- Job: rear end of a 6 kg drone's fuselage; carries two tail panels, their servos and a satellite receiver.
- Datum: x forward, y from the centre line, z up from just under the keel (mm).
- Front joint at x -322: section about 133 wide, z 18.6 to 121, glued over a 6 thick bulkhead centred there.
- Panel hinge lines start at x -597, y ±41, z 87.5; 30° dihedral, 10° sweep. Root chord 167.
- Each panel plugs in with two 6 mm tubes, 84 and 24 ahead of the hinge, in 8 mm sleeves 26 long. A 10 x 3 tab, 48 ahead, takes an M2 screw. A 4 mm rod on the hinge drives a crank 34 inside.
- Servo tray: underside z 49, x -520 to -470. From it a tongue, 6 wide and 4 high, runs aft on the centre line to x -593; its end needs a seat, and carries a cup for each crank. Servos need access.
- Receiver: 62 across, x -356.5, z 114.5, leaning 5°.
- Load: 12 N per panel, 140 from its root.
- Rain must not reach the avionics ahead.
- 40 a year.

Each panel brings 12 N x 0.14 m = 1.7 N m to its root, too local a load for a thin skin alone. I print the tail in ASA, lying on its side so that the layers run fore and aft, with a 1 mm skin. Two solid frames, 1.5 and 4 mm thick, stand behind the servo tray and behind the bay. They tie both panel stubs to the sides and to the bay's skirt.

The top is open between the panel roots, 35 mm wide at the front, so the servos can be reached. Rain falls in there too. The frames are open down to the keel, which slopes forward, and a 6 mm drain at x -331 lets the water out just behind the bulkhead.

The sleeves sit in 8.3 mm bores with room for glue, webbed to the stub's skins. A 4.5 mm hole on each side lets a key reach the crank's screw. The front rim is 3 mm thick and stepped to seat the bulkhead. The receiver lies in a 62.6 mm recess with a slot for its plug.

The part in FreeCAD (millimetres):

```python
"""Fuselage tail."""

import math
import FreeCAD as App
import Part
from FreeCAD import Vector

LEFT, RIGHT = 1, -1
SIDES = (LEFT, RIGHT)
GLUE = 0.15
POD_ROWS = [  # x, half width, belly, back, fullness above, fullness below; before the ends are domed
    (-655, 18, 53, 76, 2.3, 2.6),
    (-560, 35, 42.5, 93, 2.4, 2.7),
    (-480, 49, 33.5, 105, 2.4, 2.8),
    (-400, 59, 25.5, 114, 2.5, 2.9),
    (-320, 66.5, 18.5, 121, 2.7, 3),
    (-200, 75, 10, 130, 3.1, 3),
    (-80, 80, 4.5, 134.5, 3.4, 3.1),
    (30, 80.5, 3, 134.5, 3.2, 2.9),
    (120, 75.5, 4, 131.5, 2.8, 2.5),
    (218, 68, 6, 129, 2, 2),
]
TAIL_X, NOSE_X = POD_ROWS[0][0], POD_ROWS[-1][0]
NOSE_DOME, NOSE_FULLNESS, TAIL_DOME, END_FLAT = 130, 2.7, 40, 0.2
POD_WALL, POD_RIM, RIM_LENGTH, ROOT_WALL = 1, 3, 5.5, 2
TAIL_SEAM = -322
TAIL_BAY = [(-482, 17.5), (-552, 14), (-577, 8.5)]  # half outline
TAIL_BAY_SKIRT, TAIL_BAY_WINDOW = 80, (-544, 86.5)
DRAIN_X, DRAIN_D = -331, 6  # rain that falls into the open bay leaves at the tail's lowest point, behind the rear bulkhead
GPS_X, GPS_Z, GPS_D, GPS_LEAN = -356.5, 114.5, 62, 5
GPS_SLOT = (20, 7)  # under the receiver; it passes a ten-pin JST-GH plug
PLY = 6
SILL_Z = 27
REAR_TOP = 100
TRAILING_EDGE = 1.2  # two beads
SLEEVE = 2
TANG_W = 10
TANG_T = 3
TANG_OUT = 12
TANG_SCREW = 7
TANG_SEAT, TANG_WELL = 3.7, 4.4  # the screw head's seat over the tab's middle, and its well
DIHEDRAL, HINGE_SWEEP = 30, 10
FIN_LEAD = [(118, 0), (108, 83)]
FIN_TRAIL = -49  # at root
TAIL_FOIL = (0.142, 0.122, 0.121, 0.099)  # 10 % thick, symmetric
STUB_DEPTH, STUB_END, STUB_FILLET = 34, -4.5, 4
FIN_ROD_XS = (84, 24)
FIN_ROD = 6
FIN_ROD_OUT = 26
FIN_LOCK_X = 48
TORQUE_ROD = 4
CRANK_Y0 = -34
CRANK_T = 6
CRANK_SCREW_ANGLE = 60
TAIL_TRAY_X = (-520, -470)
TAIL_RAIL_Z = 49
TAIL_TONGUE, TAIL_COLUMN = (6, 4), (-593, -585)  # the tray's tongue ends under the cups, in a shoe on the belly
TAIL_FRAMES = ((-523, 1.5), (-579.5, 4))  # x and thickness, behind the tray and behind the bay; they take the panels' bending into the shell
TAIL_FRAME_OPENING = [(TAIL_BAY_SKIRT, 17, 5), (59.5, 28.5, 4), (49, 14, 0), (30, 14, 0)]  # half outline as z, y, corner radius; cups and cranks pass it, and the keel drains through it
CLEAR = {2: 2.4}


def block(x, y, z):
    """A box between two values on each axis."""
    return Part.makeBox(abs(x[1] - x[0]), abs(y[1] - y[0]), abs(z[1] - z[0]), Vector(min(x), min(y), min(z)))


def barrel(d, start, end):
    """A cylinder between two points."""
    way = end - start
    return Part.makeCylinder(d / 2, way.Length, start, way)


def post(d, z0, z1, xy=(0, 0)):
    return barrel(d, Vector(*xy, z0), Vector(*xy, z1))


def spanwise(d, xz, y0, y1):
    return barrel(d, Vector(xz[0], y0, xz[1]), Vector(xz[0], y1, xz[1]))


def about(middle, size):
    return (middle - size / 2, middle + size / 2)


def symmetric(half, grow=0):
    """A face from half an outline of x, y, corner radius."""
    points = [*half, *[(x, -y, r) for x, y, r in reversed(half)]]
    corners = [Vector(x, y, 0) for x, y, _ in points]
    count, starts, ends, arcs, edges = len(points), [], [], [], []
    for k in range(count):
        corner, radius = corners[k], points[k][2]
        if not radius:
            starts.append(corner)
            ends.append(corner)
            arcs.append(None)
            continue
        before = (corners[k - 1] - corner).normalize()
        after = (corners[(k + 1) % count] - corner).normalize()
        angle = before.getAngle(after) / 2
        reach = radius / math.tan(angle)
        middle = corner + (before + after).normalize() * (radius / math.sin(angle) - radius)
        starts.append(corner + before * reach)
        ends.append(corner + after * reach)
        arcs.append(Part.Arc(starts[-1], middle, ends[-1]).toShape())
    for k in range(count):
        if arcs[k]:
            edges.append(arcs[k])
        edges.append(Part.LineSegment(ends[k], starts[(k + 1) % count]).toShape())
    face = Part.Face(Part.Wire(edges))
    return face.makeOffset2D(grow) if grow else face


def prism(face, z0, z1):
    return face.translated(Vector(0, 0, z0)).extrude(Vector(0, 0, z1 - z0))


def turned(side):
    """The fin's place on the left, or on the right, where the same piece is turned over."""
    turn = App.Rotation(Vector(1, 0, 0), side * DIHEDRAL) * App.Rotation(Vector(0, 0, 1), side * HINGE_SWEEP)
    if side == RIGHT:
        turn = turn * App.Rotation(Vector(1, 0, 0), 180)
    return App.Placement(Vector(-597, side * 41, 87.5), turn)


def through(rows, at):
    """Smooth values between rows, at a value of their first column."""
    k = min(max(sum(row[0] <= at for row in rows) - 1, 0), len(rows) - 2)
    a, b, before, after = rows[k], rows[k + 1], rows[max(k - 1, 0)], rows[min(k + 2, len(rows) - 1)]
    step = b[0] - a[0]
    t = (at - a[0]) / step
    leave = [step * (q - p) / (b[0] - before[0]) for p, q in zip(before, b)]
    arrive = [step * (q - p) / (after[0] - a[0]) for p, q in zip(a, after)]
    return [(1 + 2 * t) * (1 - t) ** 2 * u + t * (1 - t) ** 2 * p + t * t * (3 - 2 * t) * v + t * t * (t - 1) * q for u, v, p, q in zip(a, b, leave, arrive)][1:]


def pod_row(x, wall=0):
    """Half width, belly, back and fullness at x, a wall inside the skin."""
    if wall:
        here, aft, fore = pod_row(x), pod_row(x - 0.1), pod_row(x + 0.1)
        return [here[i] + way * wall * math.hypot(1, (fore[i] - aft[i]) / 0.2) for i, way in enumerate((-1, 1, -1))] + here[3:]
    half, low, high, above, below = through(POD_ROWS, x)
    dome = math.sqrt((1 - max(1 - (NOSE_X - x) / NOSE_DOME, 0) ** NOSE_FULLNESS) * (1 - max(1 - (x - TAIL_X) / TAIL_DOME, 0) ** 2))
    mid, rise = (low + high) / 2, dome * (high - low) / 2
    return [half * dome, mid - rise, mid + rise, above, below]


def pod_outline(x, wall=0, count=32):
    """Points (y, z) round a section, from the keel."""
    half, low, high, above, below = pod_row(x, wall)
    points = []
    for k in range(count):
        across, up = math.sin(2 * math.pi * k / count), -math.cos(2 * math.pi * k / count)
        full = above if up > 0 else below
        reach = (abs(across) ** full + abs(up) ** full) ** (-1 / full)
        points.append((half * reach * across, (low + high + (high - low) * reach * up) / 2))
    return points


def pod_side(x, z, wall=0):
    half, low, high, above, below = pod_row(x, wall)
    up = (2 * z - low - high) / (high - low)
    full = above if up > 0 else below
    return half * (1 - abs(up) ** full) ** (1 / full)


def pod_section(x, wall=0, from_back=False):
    """A closed curve that starts at the keel, or at the back."""
    points = [Vector(x, y, z) for y, z in pod_outline(x, wall)]
    if from_back:
        points = points[len(points) // 2:] + points[:len(points) // 2]
    curve = Part.BSplineCurve()
    curve.interpolate(Points=points, PeriodicFlag=True, Parameters=[float(k) for k in range(len(points) + 1)])
    return Part.Wire([curve.toShape()])


def hull(wall=0, from_back=False):
    """The fuselage's body, a wall inside the skin, lofted through sections that crowd at the domes."""
    aft, fore = TAIL_X + END_FLAT + 3 * wall, NOSE_X - END_FLAT - 2 * wall
    fine = [aft + (fore - aft) * (1 - math.cos(math.pi * k / 1000)) / 2 for k in range(1001)]
    run = [0]
    for a, b in zip(fine, fine[1:]):
        run.append(run[-1] + math.hypot(b - a, 2 * (pod_row(b, wall)[0] - pod_row(a, wall)[0])))
    count = 48
    sections = [pod_section(through(list(zip(run, fine)), run[-1] * k / count)[0], wall, from_back) for k in range(count + 1)]
    return Part.makeLoft(sections, True, False, False, 8)


def ordinate(foil, side, t, chord):
    """Height of the upper (1) or lower (-1) face over the chord line, t of the chord from the nose."""
    a, b, c, d = foil
    shape = a * (1 - t) ** 3 + 3 * b * t * (1 - t) ** 2 + 3 * c * t * t * (1 - t) + d * t**3
    return side * (chord * math.sqrt(t) * (1 - t) * shape + t * TRAILING_EDGE / 2)


def foil_points(foil, lead, trail, wall=0):
    """Points (x, z) from the trailing edge over the nose and back, a wall inside the skin."""
    chord, end, points = lead - trail, 1, []
    height = lambda side, t: ordinate(foil, side, t, chord)
    while wall and height(1, end) - height(-1, end) < 2 * wall + 1:
        end -= 0.002
    skip = 0.7 if wall else 0  # the hollow's nose is blunter than the skin's
    for k in range(-12, 13):
        side, t = (1 if k < 0 else -1), end * ((abs(k) + skip) / (12 + skip)) ** 2
        skin = wall and wall + 0.4 * (1 - 2 * t) ** 10  # a little thicker at nose and tail
        if k == 0:
            points.append((lead - 1.1 * skin, 0))
            continue
        slope = (height(side, t + 1e-6) - height(side, t)) / (1e-6 * chord)
        inward = skin * side / math.hypot(1, slope)
        points.append((lead - t * chord - inward * slope, height(side, t) - inward))
    return points


def foil_section(foil, y, lead, trail, wall=0):
    points = [Vector(x, y, z) for x, z in foil_points(foil, lead, trail, wall)]
    curve = Part.BSplineCurve()
    curve.interpolate(Points=points, Parameters=[float(k) for k in range(len(points))])
    return Part.Wire([curve.toShape(), Part.LineSegment(points[-1], points[0]).toShape()])


def stub_body(y0, y1, end, wall=0):
    """A tail stub in the fin's frame, cut off square at its aft end."""
    sweep = (FIN_LEAD[1][0] - FIN_LEAD[0][0]) / FIN_LEAD[1][1]
    sections = [foil_section(TAIL_FOIL, y, FIN_LEAD[0][0] + sweep * y, FIN_TRAIL, wall) for y in (y0, y1)]
    return Part.makeLoft(sections, True, True).common(block((end, 200), (-50, 10), (-20, 20)))


FINS = [turned(side) for side in SIDES]
GPS = App.Placement(Vector(GPS_X, 0, GPS_Z), App.Rotation(Vector(0, 1, 0), -GPS_LEAN)).toMatrix()


def on_fins(shape):
    return [shape.transformed(fin.toMatrix()) for fin in FINS]


def tang_room(x, y0, y1, grow):
    return block(about(x, TANG_W + 2 * grow), (y0, y1), about(0, TANG_T + 2 * grow))


def tang_seat(x, side):
    """The tab's slot and the screw's well."""
    return [
        tang_room(x, -TANG_OUT - 0.5, 1, 0.2),
        post(TANG_WELL, side * TANG_SEAT, side * 20, (x, -TANG_SCREW)),
        post(CLEAR[2], side * (-TANG_SEAT + 0.3), side * TANG_SEAT, (x, -TANG_SCREW)),
    ]


def pod_body():
    """The outside: the hull, with tail stubs blended into it."""
    pod = hull().fuse(on_fins(stub_body(-STUB_DEPTH, 0, STUB_END)))
    noses = [fin.multVec(Vector(FIN_LEAD[0][0], -STUB_DEPTH / 2, 0)) for fin in FINS]
    edges = []
    for e in pod.Edges:
        if e.Length > 100:
            middle = e.valueAt(e.getParameterByLength(e.Length / 2))
            if any(middle.distanceToPoint(nose) < 8 for nose in noses):
                edges.append(e)
    return pod.makeFillet(STUB_FILLET, edges)


def slab(x0, x1, top=200):
    return Part.makeBox(x1 - x0, 200, top + 10, Vector(x0, -100, -10))


def pod_shell(aft, fore, seam, top):
    """A length of the fuselage, with the rim that takes the former."""
    room = hull(POD_WALL).common(slab(aft - 1, fore + 1))
    groove = slab(seam - PLY / 2 - 0.1, seam + PLY / 2 + 0.1, top + 0.3)
    room = room.cut(slab(seam - RIM_LENGTH, seam + RIM_LENGTH).cut(hull(POD_RIM)).cut(groove))
    room = room.cut(groove.cut(hull(POD_RIM - 1, from_back=True)))
    return pod_body().common(slab(aft, fore)).cut(room)


def tail_frames(core):
    """Each ties both stubs to the sides and to the bay's skirt"""
    body = core.fuse(on_fins(stub_body(1 - STUB_DEPTH, -ROOT_WALL / 2, 0, POD_WALL / 2)))
    upright = App.Placement(Vector(TAIL_SEAM, 0, 0), App.Rotation(Vector(0, 1, 0), -90))
    opening = prism(symmetric(TAIL_FRAME_OPENING), 0, TAIL_SEAM - TAIL_X).transformed(upright.toMatrix())
    return [body.common(slab(*about(x, t))).cut(opening) for x, t in TAIL_FRAMES]


bay = [(x, y, 1) for x, y in TAIL_BAY]
core = hull(POD_WALL / 2)

# what grows from the skin inward
inner = [
    prism(symmetric(bay, POD_WALL), TAIL_BAY_SKIRT, 120),
    post(GPS_D + 3, -2, 12).transformed(GPS),
]
for side in SIDES:  # rails of the servo tray
    rail = [Vector(x, side * y, TAIL_RAIL_Z - GLUE) for x in TAIL_TRAY_X for y in (pod_side(x, TAIL_RAIL_Z, POD_WALL) - 6, 60)]
    rail = [rail[k] for k in (0, 2, 3, 1)][::side]
    inner.append(Part.Face(Part.makePolygon(rail + rail[:1])).extrude(Vector(0, 0, -1.6)))
shoe = block((TAIL_COLUMN[0] - 2, TAIL_COLUMN[1] + 2), about(0, TAIL_TONGUE[0] + 5), (40, TAIL_RAIL_Z + 3))  # shoe of the tray's tongue
mouth = [(TAIL_COLUMN[1] + 3, TAIL_TONGUE[0] / 2 + 1.6, 0), (TAIL_COLUMN[1] - 2, TAIL_TONGUE[0] / 2 + GLUE, 0), (TAIL_COLUMN[0] - GLUE, TAIL_TONGUE[0] / 2 + GLUE, 0)]
inner.append(shoe.cut(prism(symmetric(mouth), TAIL_RAIL_Z - GLUE, TAIL_RAIL_Z + 4)))
inner = [shape.common(core) for shape in inner]

tail = pod_shell(TAIL_X, TAIL_SEAM, TAIL_SEAM, REAR_TOP)
tail = tail.cut(on_fins(stub_body(-STUB_DEPTH + 2, -ROOT_WALL, 6, POD_WALL)))
tail = tail.fuse(inner + tail_frames(core))
tail = tail.cut([
    prism(symmetric(bay), TAIL_BAY_SKIRT - 1, 130),
    block(about(TAIL_BAY_WINDOW[0], 8), (-17, 17), about(TAIL_BAY_WINDOW[1], 8)),
    post(DRAIN_D, 0, SILL_Z, (DRAIN_X, 0)),
    post(GPS_D + 0.6, 0, 20).transformed(GPS),
    block((-GPS_D / 2 - 9, 0), (-3.5, 3.5), (0, 20)).transformed(GPS),
    block((-GPS_D / 2 - 9, -GPS_D / 2 - 9 + GPS_SLOT[0]), about(0, GPS_SLOT[1]), (-6, 1)).transformed(GPS),
])

for side, fin in zip(SIDES, FINS):
    seats = [spanwise(TORQUE_ROD + 3.6, (0, 0), CRANK_Y0 + CRANK_T + 0.5, -10)]
    holes = []
    for x, web in zip(FIN_ROD_XS, ((1.2, 14.8), (7, 12.8))):  # seats of the rods' sleeves
        seats.append(spanwise(FIN_ROD + SLEEVE + 2.8, (x, 0), -FIN_ROD_OUT - 2, -1))
        seats.append(block(about(x, web[0]), (-16, -1), about(0, web[1])))
        holes.append(spanwise(FIN_ROD + SLEEVE + 2 * GLUE, (x, 0), -FIN_ROD_OUT - 0.3, 1))
    holes.append(spanwise(TORQUE_ROD + 0.25, (0, 0), CRANK_Y0 + CRANK_T, 1))
    seats.append(tang_room(FIN_LOCK_X, -TANG_OUT - 2, -1, 1.5))
    seats.append(block(about(FIN_LOCK_X, TANG_WELL + 3), (-TANG_SCREW - 4, -1), about(0, 14.4)))
    holes += tang_seat(FIN_LOCK_X, side)
    crank = Vector(0, CRANK_Y0 + CRANK_T / 2, 0)
    way = Vector(-math.sin(math.radians(CRANK_SCREW_ANGLE)), 0, -side * math.cos(math.radians(CRANK_SCREW_ANGLE)))  # aft and down
    holes.append(barrel(4.5, crank + way * 12, crank + way * 50))  # a key reaches the crank's set screw
    for seat in seats:
        tail = tail.fuse(seat.transformed(fin.toMatrix()))
    for hole in holes:
        tail = tail.cut(hole.transformed(fin.toMatrix()))

result = tail.removeSplitter()
Part.show(result)
```
